- Closes the right side of a laboratory control cabinet. A technician removes it alone to reach the power supply, heater relays and thermal cut-out; everything else stays fitted.
- Datum: y rearwards from the cabinet body's front, z up from the bench.
- The opening is bounded by the front cover's edge at y 80, the rear wall's outer face at y 305, the floor's underside at z 20 and the roof's underside at z 645.
- Flanges of the chassis lie flush behind it, with M4 nuts at y 93 and y 288, each at z 60, 365 and 615, and at y 190, z 37.
- Up to 5 mm of thickness is free outside the flanges.
- An earth wire with an M4 ring reaches its inner face near y 220, z 210.
- It is visible, and wiped with mild detergent.
- 500 needed each year.

Because flanges already back this panel along the front, rear and foot, it needs no folds of its own. A flat 2 mm sheet of 5052 aluminium does the job, cut by laser in one step.

It measures 224 x 624.5 mm. That leaves 1 mm to the front cover and 0.5 mm under the roof, so it lifts straight off sideways without catching either. Its seven holes are 5 mm for M4 screws, which gives 0.5 mm of play each way to meet nuts in three different folded parts.

The outside is painted to stand wiping. Paint would insulate the earth, so the seat of the stud at y 220, z 210 stays bare. The stud is pressed into a 4 mm hole, and the wire keeps the panel earthed even if paint separates it from the flanges.

The model, in CadQuery:

```python
"""Lid."""

import cadquery as cq

WIDTH = 460
REAR = 305
FLOOR = 20
WALL = 5
COVER_BACK = 80
SHEET = 2
X1, Z1 = WIDTH - WALL, 645
EARTHS = [(220, 210)]  # studs (y, z)
PANEL_FIXINGS = [
    (y, z)
    for y, heights in ((93, (60, 365, 615)), (288, (60, 365, 615)), (190, (37,)))  # bulkhead, rear panel, base
    for z in heights
]

lid = (
    cq.Workplane("YZ", origin=(X1, COVER_BACK + 1, FLOOR))
    .rect(REAR - COVER_BACK - 1, Z1 - 0.5 - FLOOR, centered=False)
    .extrude(SHEET)
    .edges("|X")
    .fillet(2)
)
lid = (
    lid.faces(">X")
    .workplane(origin=(0, 0, 0))
    .pushPoints(PANEL_FIXINGS)
    .hole(5)  # M4 screw
    .faces(">X")
    .workplane(origin=(0, 0, 0))
    .pushPoints(EARTHS)
    .hole(4)
)

result = lid
```
